The frame of a screened RJ45 coupler (500,000 a year, V-0) takes an IEC 60603-7 plug, clips by hand into a 14.8 x 19.3 to 19.6 mm opening in a 1.6 mm panel and holds a 50 N cord pull. From the face and underside of the 14.5 x 16 mm body, skinned in 0.2 mm metal, the panel starts 8.1 mm deep, and a board 11.5 x 0.8 mm lies 13.4 mm up on a bar 11.8 mm wide (5.5 to 10.6 mm deep, 11.3 mm up), whose eight 0.46 mm springs, 1.02 mm apart, slope down at 24 degrees to 8.25 mm up, 9.7 mm deep. The skin's tongues (3 mm wide, 4.4 and 11.6 mm up) and floor tabs (6.1 mm off centre) reach in 12 to 15 mm deep, and the rear housing's 3 mm barbs catch 11.8 mm deep, 8 mm up. The skin is two shields that meet 15 mm deep: the front one's four earth fingers (2.7 mm wide, 5.25 and 8.65 mm up) reach 5.1 mm deep beside the plug, and the rear one's roof, its top 16 mm up, passes the latch on both sides, 5.4 mm off centre.

Plug, panel and board all locate on this piece, so it is one injection moulding in PA6 V0, a nylon that lets the panel latch bend.

- **Latch:** an arm 10.5 mm wide, 1.2 mm thick at its root and 10 mm long, with a hook 1.16 mm high. A fixed lug takes the lower edge. Both bear 8.1 mm deep.
- **Root:** a wall with three 1.2 mm ribs, 15.5 to 19.2 mm deep. The housing runs on to 20.5 mm to carry it.
- **Plug catch:** two shoulders 2.4 mm deep. They face inward, so a passage under the socket's back wall lets the inner core form them.
- **Comb:** 0.6 mm slots leave each spring 0.07 mm a side; pointed teeth lead the springs in.
- **Board bay:** two haunches under the roof hold the board down.
- **Side windows:** they take the tongues and barbs, and keep plastic away from the soldered tabs. Two slides form them.

CAD program (CadQuery, mm):

```python
"""Front housing."""

import cadquery as cq
from math import cos, radians, tan

WIDTH = 14.5
HEIGHT = 16
MID = HEIGHT / 2
HOLD = 8.1
SEAM = 15  # where the shields meet
SHEET, BEND = 0.2, 0.2  # shield strip and its inside radius
FIT = 0.05
GAP = 0.1
SPLIT = 20.5  # where the two housings meet, so that the roof runs on behind the latch
WALL, EDGE_R, INSIDE_R = 1, 0.2, 0.3
DRAFT, SHUT_OFF = 0.5, 3  # degrees, on plastic and where two cores meet
JACK_W, JACK_H, FLOOR = 11.9, 6.8, 3.55
ROOF = FLOOR + JACK_H
SLOT_W, TAB_W = 6.3, 4.06  # for the plug's latch and for its tab
CHANNEL, CATCH_TOP, NOSE_TOP = 1.05, 2, 5.7
CATCH, STOP, NOSE = 2.4, 8.5, 11.2  # depths of the catch, of the plug's body and of its nose
RECESS_W, RECESS = 12.7, 5.4  # room for the earth fingers
LEAD_IN, RAMP_L, RAMP_H = 0.4, 1.2, 0.5
PITCH = 1.02
PINS = [(n - 3.5) * PITCH for n in range(8)]
END_WALL, BACK = SHEET + WALL, 9.8
BAY_W, CEILING = 11.85, 14.6
RAIL_TOP, THROAT_W, HAUNCH_W, CORING_W = 11.2, 8.4, 1.7, 1.7
COMB_SLOT, COMB_LEAD = 0.6, 0.18  # the teeth are pointed at the top and the back
LATCH_W, LATCH_TIP, LATCH_ROOT, LATCH_BACK = 10.5, 5.5, 15.5, 19.2
ARM_Z, ARM_T, ARM_RISE = HEIGHT + 2.25, 1.2, 1.5  # underside and thickness at the root; degrees of its top
HOOK_TOP, HOOK_LAND, TIP_LAND = HEIGHT + 4.8, 0.4, 0.4
HEEL_R, KNEE_R, TIP_R = 1, 0.7, 0.25
RIB, POCKET, POCKET_R = 1.2, 2.2, 0.4
NIB_Y, NIB_L, NIB_OUT, NIB_H = 16.5, 1.3, 0.4, 0.4  # holds the rear shield's roof down
LUG, LUG_W, LUG_L, LUG_LAND = 1.2, 8, 1.8, 0.9
SNAP_AT = 11.8
BARB_W = 3
BARB_L = 1.7
CORNER = SHEET + BEND  # where a bend ends
LOCK_Z = (MID - 3.6, MID + 3.6)
TONGUE_W = 3
TONGUE_L = 2.5
LAP_L = 3
BOARD_T = 0.8
BOARD_Z = 13.4
BOARD_TOP = BOARD_Z + BOARD_T
STRIP = 0.4
KINK_Y = 4.2
KINK_Z = 10.7
BEAM_ANGLE = 24


def slope(run, angle=DRAFT):
    return run * tan(radians(angle))


def beam(y, below=0):
    """A point on the middle of a contact's sloping beam, or so far under it."""
    return y, KINK_Z - slope(y - KINK_Y, BEAM_ANGLE) - below / cos(radians(BEAM_ANGLE))


def roof_top(y):
    """A point on a housing's roof, which is highest at the back of the latch."""
    return y, HEIGHT - SHEET - FIT - slope(abs(LATCH_BACK - y))


def drafted(width, low, high, start, end, angle=DRAFT, radius=0):
    """A block along y that has these sizes at start, and grows by the draft toward end."""
    height, growth = high - low, 2 * slope(abs(end - start), angle)
    (y1, w1, h1), (y2, w2, h2) = sorted([(start, width, height), (end, width + growth, height + growth)])
    block = cq.Workplane("XY", origin=(0, y1, (low + high) / 2)).wedge(
        w1, y2 - y1, h1,
        (w1 - w2) / 2, (h1 - h2) / 2, (w1 + w2) / 2, (h1 + h2) / 2,
        centered=(True, False, True),
    )
    if radius:
        block = block.edges("not #Y").fillet(radius)
    return block


def across(outline, width):
    """An outline in y and z, extruded to both sides."""
    return cq.Workplane("YZ", origin=(-width / 2, 0, 0)).polyline(outline).close().extrude(width)


def plug_room():
    """The hollow that opens to the socket's face."""
    return (
        drafted(JACK_W, FLOOR, ROOF, STOP, 0)
        .union(drafted(RECESS_W, FLOOR - slope(STOP - RECESS), ROOF + slope(STOP - RECESS), RECESS, 0))
        .union(drafted(SLOT_W, CATCH_TOP, NOSE_TOP, NOSE, 0))
        .union(drafted(TAB_W, CHANNEL - slope(CATCH - END_WALL), FLOOR, CATCH, 0))
    )


def comb_slot():
    """A slot for a beam's tip. Its funnel leads the beam in from above and behind"""
    half, mouth = COMB_SLOT / 2, COMB_SLOT / 2 + COMB_LEAD
    top = ROOF - slope(BACK - END_WALL, SHUT_OFF)
    side = [(half, 0), (half, top - COMB_LEAD), (mouth, top), (mouth, ROOF)]
    funnel = (
        cq.Workplane("XY")
        .polyline([(-mouth, BACK), (-half, BACK - COMB_LEAD), (half, BACK - COMB_LEAD), (mouth, BACK)])
        .close()
        .extrude(ROOF)
    )
    return (
        cq.Workplane("XZ", origin=(0, BACK, 0))
        .polyline(side + [(-x, z) for x, z in reversed(side)])
        .close()
        .extrude(BACK - STOP)
        .union(funnel)
        .intersect(across([beam(STOP, STRIP / 2), beam(BACK, STRIP / 2), (BACK, ROOF), (STOP, ROOF)], PITCH))
    )


def inner_room(length):
    """The hollow that opens to the other housing"""
    def ledge(y):
        return y, CATCH_TOP + slope(y - CATCH, SHUT_OFF)

    fall, seat = slope(BACK - END_WALL), BOARD_TOP + slope(length - END_WALL)
    room = drafted(BAY_W, CHANNEL, BOARD_TOP, END_WALL, length, radius=INSIDE_R)
    room = room.union(drafted(BAY_W, BOARD_Z, BOARD_TOP, END_WALL, length))  # square at the board's edges
    # between two haunches, which hold the board down and carry the latch's outer ribs into the side walls
    room = room.union(drafted(BAY_W - 2 * HAUNCH_W, BOARD_Z, CEILING, END_WALL, length, radius=INSIDE_R))
    room = room.union(across([(length - WALL, seat - GAP), (length, seat - GAP), (length, seat + EDGE_R)], BAY_W))  # the board's lead-in
    # ledges, back wall and rails, with a passage under them to the back of the catch
    room = room.cut(across([(END_WALL, 0), (CATCH, 0), ledge(CATCH), ledge(BACK), (BACK, RAIL_TOP - fall), (END_WALL, RAIL_TOP)], WIDTH))
    coring = drafted(CORING_W, CHANNEL, FLOOR - WALL, END_WALL, BACK, radius=INSIDE_R)
    for x in (-(BAY_W - CORING_W) / 2, (BAY_W - CORING_W) / 2):
        room = room.union(coring.translate((x, 0, 0)))
    # box round the plug's nose
    room = room.cut(across([ledge(BACK), ledge(NOSE + WALL), (NOSE + WALL, NOSE_TOP + WALL), (BACK, NOSE_TOP + WALL)], SLOT_W + 2 * WALL))
    # throat and comb for the beams
    room = room.union(drafted(THROAT_W, ROOF, BOARD_Z, END_WALL, BACK, SHUT_OFF))
    slot = comb_slot()
    for x in PINS:
        room = room.union(slot.translate((x, 0, 0)))
    return room


def socket(length, belly):
    """What both housings share. The underside is lowest at the depth belly, where the mould parts."""
    floor = [(y, SHEET + slope(abs(y - belly))) for y in sorted({SHEET, belly, length})]
    roof = [roof_top(y) for y in sorted({SHEET, min(LATCH_BACK, length), length}, reverse=True)]
    sill = CHANNEL - slope(CATCH - END_WALL) - slope(CATCH - SHEET)
    ramp = drafted(TAB_W, 0, FLOOR, CATCH, 0).intersect(
        across([(0, sill - RAMP_H), (SHEET, sill - RAMP_H), (SHEET + RAMP_L, sill + slope(RAMP_L)),
                (SHEET + RAMP_L, CHANNEL), (0, CHANNEL)], WIDTH)
    )
    return (
        across(floor + roof, WIDTH - 2 * (SHEET + FIT))
        .faces("<Y").edges().fillet(BEND)
        .cut(plug_room())
        # the opening's level edges above the sill
        .faces("<Y").edges("|X").filter(lambda e: CHANNEL < e.Center().z < CEILING).fillet(LEAD_IN)
        .cut(ramp)
        .cut(inner_room(length))
    )


def latch():
    """A ramped hook on a springy arm, which stands on a wall with three ribs."""
    def under(y, above=0):
        return y, ARM_Z + above + slope(LATCH_ROOT - y)

    def top(y):
        return y, ARM_Z + ARM_T + slope(LATCH_ROOT - y, ARM_RISE)

    foot, pocket_w, pocket_y = CEILING + WALL / 2, (LATCH_W - 3 * RIB) / 2, LATCH_ROOT + POCKET
    nib_z, nib_end = HEIGHT + FIT, NIB_Y + NIB_L
    part = (
        across([(LATCH_ROOT, foot), (LATCH_BACK, foot), top(LATCH_BACK), top(HOLD), (HOLD, HOOK_TOP), (HOLD - HOOK_LAND, HOOK_TOP),
                under(LATCH_TIP, TIP_LAND), under(LATCH_TIP), under(LATCH_ROOT)], LATCH_W)
        .edges(cq.selectors.NearestToPointSelector((0, *top(LATCH_BACK)))).fillet(HEEL_R)
        .edges(cq.selectors.NearestToPointSelector((0, *under(LATCH_ROOT)))).fillet(KNEE_R)
        .edges("|X").filter(lambda e: e.Center().y < HOLD - HOOK_LAND / 2).fillet(TIP_R)
        .faces("|X").edges().filter(lambda e: e.Center().z > HEIGHT).fillet(EDGE_R)
    )
    part = part.union(
        across([(NIB_Y, nib_z), (nib_end - LEAD_IN, nib_z), (nib_end, nib_z + NIB_H / 2), (nib_end, nib_z + NIB_H), (NIB_Y, nib_z + NIB_H)],
               LATCH_W + 2 * NIB_OUT)
    )
    pocket = drafted(pocket_w, roof_top(pocket_y)[1], under(pocket_y)[1], pocket_y, HOLD, radius=POCKET_R)
    for x in (-(pocket_w + RIB) / 2, (pocket_w + RIB) / 2):
        part = part.cut(pocket.translate((x, 0, 0)))
    return part


housing = (
    socket(SPLIT, HOLD)
    .union(latch())
    .union(across([(HOLD - LUG_L, CORNER), (HOLD - LUG_L, 0), (HOLD - LUG_LAND, -LUG), (HOLD, -LUG), (HOLD, CORNER)], LUG_W))
)

# windows for the shields' locks and for the rear housing's barbs
windows = (
    cq.Workplane("YZ", origin=(BAY_W / 2, 0, 0))
    .pushPoints([(SEAM - TONGUE_L / 2, z) for z in LOCK_Z])
    .rect(TONGUE_L + 2 * EDGE_R, TONGUE_W + 2 * EDGE_R)
    .extrude((WIDTH - BAY_W) / 2)
    .moveTo(SNAP_AT - BARB_L / 2, MID)
    .rect(BARB_L, BARB_W + 2 * EDGE_R)
    .extrude((WIDTH - BAY_W) / 2)
    .edges("|X")
    .fillet(EDGE_R)
)
housing = housing.cut(windows).cut(windows.mirror("YZ"))

# windows that keep the plastic away from the soldered tabs
tab_window = (
    cq.Workplane("YZ", origin=(LATCH_W / 2, 0, 0))
    .moveTo(SEAM - LAP_L / 2, 0)
    .rect(LAP_L + 2 * EDGE_R, 2 * (CHANNEL + INSIDE_R))
    .extrude(WIDTH / 2)
    .edges("|X")
    .fillet(EDGE_R)
)
housing = housing.cut(tab_window).cut(tab_window.mirror("YZ"))

result = housing
```
